- Link between shoulder and elbow of a welding robot, 300 a year.
- Datum: shoulder axis; depths along it from the robot's middle plane.
- Shoulder reducer: output face at depth 88, 135 mm across; six M14 x 40 on a 96 mm circle at 76 kN each; 10 mm dowel at radius 55.
- Elbow reducer: 590 mm above, same depth, 105 mm across; six M10 x 35 on a 70 mm circle; 8 mm dowel at radius 41.
- Both screw sets are driven from the outer side, on hardened washers.
- The turret's ring, 200 mm across, ends at depth 78.
- Two 12 mm cables cross both axes on the outer side; shield them between.
- The elbow's end stops need two M8 buffers, 80 mm below its axis.
- Load: 412 N m steady and 1029 N m peak at the shoulder, which also lifts the arm's own weight.

The shoulder lifts this link, so it is A356, at well under half the weight of iron. It is sand-cast as a hollow box about 54 mm deep, with walls of 7 and 8 mm on the broad faces and about 13 mm at the edges. At 1029 N m the box sees only some 10 MPa, so stiffness sets its size.

Two slots of 44 x 70 mm in the outer wall lead the cables into the hollow. With two windows in the inner wall, they also hold the core.

Each hub has a 21 mm plate under the screws and an 8 mm deep seat that centres the output. The dowel enters a radial slot, so it sets only the angle. The M14 washers press with 275 MPa, so the casting is treated to T6. The hub faces lie at depth 80 and clear the turret's ring by 2 mm. A boss across the arm below the elbow carries both buffers.

CAD program (FreeCAD, mm):

```python
"""Upper arm."""

import math
import FreeCAD as App
import Part
from FreeCAD import Vector

UPPER_ARM = 590
DRAFT = 1.3  # of the castings, degrees
FIT = 0.03  # play of a spigot in its H7 seat
LEAD_IN = 0.5
PITCH = {3: 0.5, 4: 0.7, 5: 0.8, 6: 1, 8: 1.25, 10: 1.5, 14: 2}  # ISO metric coarse
HARD_WASHER = {10: (10.5, 18, 1.6), 14: (15, 24, 2.5)}  # ISO 7092, 300 HV, under the screws on the reducers' outputs: bore, outside, thickness
MARK = (4, 5)  # width and depth of the zero marks; a 4 mm key enters both marks of an axis at its zero
X, Y, Z = Vector(1, 0, 0), Vector(0, 1, 0), Vector(0, 0, 1)


class Cycloidal:
    """A two-stage cycloidal reducer; z runs from its output face toward the motor."""

    def __init__(self, output_d, output_pcd, output_screw, dowel, module):
        self.output_d = output_d
        self.output_pcd = output_pcd
        self.output_screw = output_screw  # size, length
        self.dowel = dowel  # in the output face: diameter, length, how far from the axis
        self.module = module


RV40 = Cycloidal(135, 96, (14, 40), (10, 20, 55), 0.9)
RV20 = Cycloidal(105, 70, (10, 35), (8, 16, 41), 0.7)
OUTPUT_SCREW_ANGLES, OUTPUT_DOWEL_ANGLE = (58, 90, 122), 40
DOWEL_FLOAT = 0.5  # how far an output's dowel may lie in or out along its slot in the link
PINION_TEETH = 18
CRANK_TEETH = 54
PINION_ROOM = (24, 8)  # for the head of its end screw
OUTPUT_PLATE = 21
EARTH_BOSS = (18, 6)
EARTH_FACE = (20, 1.5)
OUTPUT_Y, HUB_FACE_Y, TONGUE_Y = 88, 80, 81
ARM_Y, PANEL_Y = (106, 146), 92
HUB_R, ARM_END_R, HUB_RECESS_R = (80, 68), (76, 59), (63, 46)  # at J2, at J3
ARM_WAIST = ((69, 180), (58, 480))
LEDGE_Z, ARM_WINDOW, ARM_WINDOW_Z = (134, 468), (60, 80), (225, 402)
ARM_ROOM_Z, ARM_SLOT, ARM_SLOT_Z, ARM_SLOT_X = (150, 452), (44, 70), (192, 336), -10
ARM_PAD_Z, ARM_WALL = (388, 448), 7
ARM_KNOB = ((66, 77), (89, 101), 24)  # on the front edge, above the hub: x, z, and how far from the inner face
J3_STOP_X, J3_STOP_Y, J3_STOP_Z = (-33, 21), 92.5, UPPER_ARM - 80  # a boss across the tongue carries both J3 buffers
SADDLE_PAD, SADDLE_Y, SADDLE_Z = (40, 32), 152, (0, 432)
CLIP_HOLES = [(hand * x, z) for x, z in ((45, 108), (42, 488)) for hand in (1, -1)]  # M8; they hold the casting on its fixture, and then the clips of the torch's hose
SADDLE_SCREWS = [(0, -8), (0, 8)]
J3_BUFFER = (25, 25, 8, 12)


def ring(pcd, count, start=0.0):
    return [(pcd / 2 * math.cos(a), pcd / 2 * math.sin(a)) for a in (math.radians(start + 360 * k / count) for k in range(count))]


def polar(radius, angle):
    return ring(2 * radius, 1, angle)[0]


def corners(width, height, centre=(0, 0)):
    return [(centre[0] + u * width / 2, centre[1] + v * height / 2) for u, v in ((1, 1), (-1, 1), (-1, -1), (1, -1))]


def bend(before, corner, after, radius):
    """The arc in a corner: centre, radius (negative in a hollow corner), and the angles of the outward normal at its ends."""
    start = math.atan2(corner[1] - before[1], corner[0] - before[0]) - math.pi / 2
    end = math.atan2(after[1] - corner[1], after[0] - corner[0]) - math.pi / 2
    turn = math.remainder(end - start, 2 * math.pi)
    radius = math.copysign(radius, turn)
    reach, middle = radius / math.cos(turn / 2), start + turn / 2
    return (corner[0] - reach * math.cos(middle), corner[1] - reach * math.sin(middle)), radius, start, start + turn


def outline(points, radius=0.0):
    """A polygon with rounded corners."""
    return [bend(points[i - 1], points[i], points[(i + 1) % len(points)], radius) for i in range(len(points))]


def panel(u, v, radius=0.0):
    """A rectangle between two pairs of limits."""
    return outline([(u[0], v[0]), (u[1], v[0]), (u[1], v[1]), (u[0], v[1])], radius)


def disc(d, at=(0, 0)):
    return [(at, d / 2, 0, 2 * math.pi)]


def slot(a, b, width):
    """A slot between the centres of its ends."""
    way = math.atan2(b[1] - a[1], b[0] - a[0])
    return [(b, width / 2, way - math.pi / 2, way + math.pi / 2), (a, width / 2, way + math.pi / 2, way + 3 * math.pi / 2)]


def loop(profile, z=0.0, inset=0.0):
    """The arcs of a profile and the lines between them, all moved inward by the inset."""
    arcs, ends = [], []
    for (u, v), radius, start, end in profile:
        if radius:
            radius -= inset
            low, high = sorted((math.degrees(start), math.degrees(end)))
            half = 0 if radius > 0 else 180
            arcs.append([Part.makeCircle(abs(radius), Vector(u, v, z), Z, low + half, high + half)])
        else:  # a sharp corner stays sharp
            reach, middle = inset / math.cos((end - start) / 2), (start + end) / 2
            u, v = u - reach * math.cos(middle), v - reach * math.sin(middle)
            arcs.append([])
        ends.append([Vector(u + radius * math.cos(a), v + radius * math.sin(a), z) for a in (start, end)])
    edges = []
    for i, arc in enumerate(arcs):
        edges += arc
        a, b = ends[i][1], ends[(i + 1) % len(ends)][0]
        if a.distanceToPoint(b) > 1e-6:
            edges.append(Part.makeLine(a, b))
    return Part.Wire(edges)


def straight(profile, start, end):
    """A prism from one y to another; its profile is drawn in x and z."""
    prism = Part.Face(loop(profile, -start)).extrude(Z * (start - end))
    return prism.rotated(Vector(0, 0, 0), X, 90)


def drawn(profile, start, end, edge=0.0, taper=DRAFT):
    """A cast prism that narrows from one y to another and ends with a rounded edge."""
    inset = abs(end - start) * math.tan(math.radians(taper))
    prism = Part.makeLoft([loop(profile, -start), loop(profile, -end, inset)], True, True)
    if edge:
        prism = prism.makeFillet(edge, [e for e in prism.Edges if abs(e.CenterOfMass.z + end) < 1e-4])
    return prism.rotated(Vector(0, 0, 0), X, 90)


def tangent(centre, radius, point, hand):
    """Where a line from the point touches the circle."""
    u, v = point[0] - centre[0], point[1] - centre[1]
    a = math.atan2(v, u) + hand * math.acos(radius / math.hypot(u, v))
    return centre[0] + radius * math.cos(a), centre[1] + radius * math.sin(a)


def holes(at, d, depth, pitch=0.0, through=0.0, sink=(), up=Y):
    """A pattern of holes below a plane; its drills follow from it."""
    tools = []
    for p in at:
        tool = Part.makeCylinder(d / 2, depth + 1, p - up * depth, up)
        if pitch:  # tapped
            drilled = through or depth + 3 * pitch  # a tapped hole's drill goes on to this depth
            tool = tool.fuse(Part.makeCylinder(round(d - pitch + 0.001, 1) / 2, drilled, p - up * drilled, up))
        if sink:  # counterbore above the plane: diameter, height
            tool = tool.fuse(Part.makeCylinder(sink[0] / 2, sink[1], p, up))
        tools.append(tool)
    return tools


def tapped(at, size, depth, through=0.0, pitch=0.0, sink=(), up=Y):
    return holes(at, size, depth, pitch or PITCH[size], through, sink, up)


def output_circle(rv):
    """Three screws on each side, between the two crank gears."""
    return [p for start in OUTPUT_SCREW_ANGLES for p in ring(rv.output_pcd, 2, start)]


def crank_radius(rv):
    return rv.module * (PINION_TEETH + CRANK_TEETH) / 2


def output_holes(rv, centre):
    """What a link needs to be screwed to a reducer's output."""
    back, (bore, outside, _) = OUTPUT_Y + OUTPUT_PLATE, HARD_WASHER[rv.output_screw[0]]
    screws = holes([Vector(u, back, centre + v) for u, v in output_circle(rv)], bore, OUTPUT_PLATE, sink=(outside + 1, 5))
    grease = tapped([Vector(crank_radius(rv), back, centre)], 10, 10, OUTPUT_PLATE, 1, (16, 5))  # for DIN 908 M10x1
    return screws + grease


def output_seat(rv, centre):
    """A bore with a lead-in, room for the pinion, and a radial slot, H7 across: the spigot alone centres a reducer's output, and the dowel only clocks it."""
    r = (rv.output_d + FIT) / 2
    lead = Part.makeCone(r + LEAD_IN, r, LEAD_IN, Vector(0, HUB_FACE_Y, centre), Y)
    bore = Part.makeCylinder(r, OUTPUT_Y - HUB_FACE_Y - LEAD_IN, Vector(0, HUB_FACE_Y + LEAD_IN, centre), Y)
    room = Part.makeCylinder(PINION_ROOM[0] / 2, PINION_ROOM[1], Vector(0, OUTPUT_Y, centre), Y)
    d, length, radius = rv.dowel
    a, b = [(u, centre + v) for u, v in (polar(radius + s * DOWEL_FLOAT, OUTPUT_DOWEL_ANGLE) for s in (-1, 1))]
    return [lead.fuse(bore), room, straight(slot(a, b, d), OUTPUT_Y, OUTPUT_Y + length / 2 + 0.3)]


ARM_UNITS = ((RV40, 0), (RV20, UPPER_ARM))
RECESS_FLOOR = OUTPUT_Y + OUTPUT_PLATE + 2
ARM_EARTH_TOP = Vector(-42, RECESS_FLOOR + EARTH_BOSS[1], 0)


def arm_holes():
    tools = []
    for rv, centre in ARM_UNITS:
        tools += output_holes(rv, centre)
    tools += tapped([Vector(u, SADDLE_Y, z + v) for z in SADDLE_Z for u, v in SADDLE_SCREWS], 5, 12.5)
    # on a boss, spot-faced to bare metal and kept free of paint
    tools += tapped([ARM_EARTH_TOP - Y * EARTH_FACE[1]], 6, 11, sink=(EARTH_FACE[0], EARTH_FACE[1] + 1))
    tools += tapped([Vector(x, ARM_Y[1], z) for x, z in CLIP_HOLES], 8, 16, ARM_Y[1] - ARM_Y[0])
    lean = math.tan(math.radians(DRAFT))
    for x, hand in zip(J3_STOP_X, (-1, 1)):  # front stop, rear stop
        at = Vector(x - hand * (ARM_Y[0] - J3_STOP_Y) * lean, J3_STOP_Y, J3_STOP_Z)
        tools += tapped([at], J3_BUFFER[2], J3_BUFFER[3] + 2, up=Vector(hand, -lean, 0).normalize())
    return tools


def arm_outline():
    low, high = tangent((0, 0), ARM_END_R[0], ARM_WAIST[0], -1), tangent((0, UPPER_ARM), ARM_END_R[1], ARM_WAIST[1], 1)
    a, b = math.atan2(low[1], low[0]), math.atan2(high[1] - UPPER_ARM, high[0])
    right = [low, *ARM_WAIST, high]
    left = [(-x, z) for x, z in reversed(right)]
    return [
        ((0, 0), ARM_END_R[0], math.pi - a, 2 * math.pi + a),
        bend(*right[:3], 500),
        bend(*right[1:], 500),
        ((0, UPPER_ARM), ARM_END_R[1], b, math.pi - b),
        bend(*left[:3], 500),
        bend(*left[1:], 500),
    ]


def arm_body():
    inner, outer = ARM_Y
    body = drawn(arm_outline(), inner, outer, 7)
    bosses = [drawn(outline([(-68, LEDGE_Z[0]), (68, LEDGE_Z[0]), (57, LEDGE_Z[1]), (-57, LEDGE_Z[1])]), inner, PANEL_Y, taper=30)]
    for z, half, hub, centre in zip(LEDGE_Z, (58, 54), HUB_R, (0, UPPER_ARM)):
        bosses.append(drawn(panel((-half, half), (z - 7, z + 7), 3), inner, HUB_FACE_Y, 2, 2))  # ledge
        bosses.append(drawn(panel((-20, 20), sorted((z, centre))), inner, TONGUE_Y, 3, 3))  # tongue with the zero mark
        bosses.append(drawn(disc(2 * hub, (0, centre)), inner, HUB_FACE_Y))
    bosses.append(drawn(panel((-68, -40), ARM_PAD_Z, 3), inner, outer, 3))  # pad on the front edge
    bosses.append(drawn(panel([-x for x in reversed(ARM_KNOB[0])], ARM_KNOB[1], 4), inner, inner + ARM_KNOB[2], 3))
    bosses.append(drawn(panel(J3_STOP_X, (J3_STOP_Z - 16, J3_STOP_Z + 24), 3), inner, TONGUE_Y, 1.5))
    for boss in bosses:
        body = body.fuse(boss).removeSplitter()
    for radius, centre in zip(HUB_RECESS_R, (0, UPPER_ARM)):  # recess for the screws
        body = body.cut(drawn(disc(2 * radius + 2, (0, centre)), outer, RECESS_FLOOR, 3, 2))
    for z, foot in zip(SADDLE_Z, (RECESS_FLOOR, outer)):
        body = body.fuse(drawn(outline(corners(*SADDLE_PAD, (0, z)), 4), foot, SADDLE_Y, 1))
    body = body.fuse(drawn(disc(EARTH_BOSS[0], (ARM_EARTH_TOP.x, ARM_EARTH_TOP.z)), RECESS_FLOOR, ARM_EARTH_TOP.y))
    return body.removeSplitter()


def arm_room():
    room = Part.makeLoft([loop(panel((-half, half), (PANEL_Y + 8, ARM_Y[1] - ARM_WALL), 10), z) for half, z in zip((57, 46), ARM_ROOM_Z)], True)
    for window in arm_windows():
        room = room.fuse(straight(window, PANEL_Y + 14, PANEL_Y))
    for opening in arm_slots():
        room = room.fuse(straight(opening, ARM_Y[1] - 14, ARM_Y[1]))
    return room.removeSplitter()


def arm_windows():
    (width, height), corner = ARM_WINDOW, 18
    barrel = [(u * (width / 2 - 4 * abs(v)), v * height / 2) for u, v in ((1, -1), (1, 0), (1, 1), (-1, 1), (-1, 0), (-1, -1))]
    return [outline([(x, z + v) for x, v in barrel], corner) for z in ARM_WINDOW_Z]


def arm_slots():
    """The harness goes in and out through the outer wall."""
    return [outline(corners(*ARM_SLOT, (ARM_SLOT_X, z)), 12) for z in ARM_SLOT_Z]


arm = arm_body().cut(arm_room())
for rv, centre in ARM_UNITS:
    for tool in output_seat(rv, centre):
        arm = arm.cut(tool)
for tool in arm_holes():
    arm = arm.cut(tool)
for start, end in ((92, 116), (UPPER_ARM - 98, UPPER_ARM - 74)):
    arm = arm.cut(straight(slot((0, start), (0, end), MARK[0]), TONGUE_Y - 1, TONGUE_Y + MARK[1]))

result = arm.removeSplitter()
Part.show(result)
```
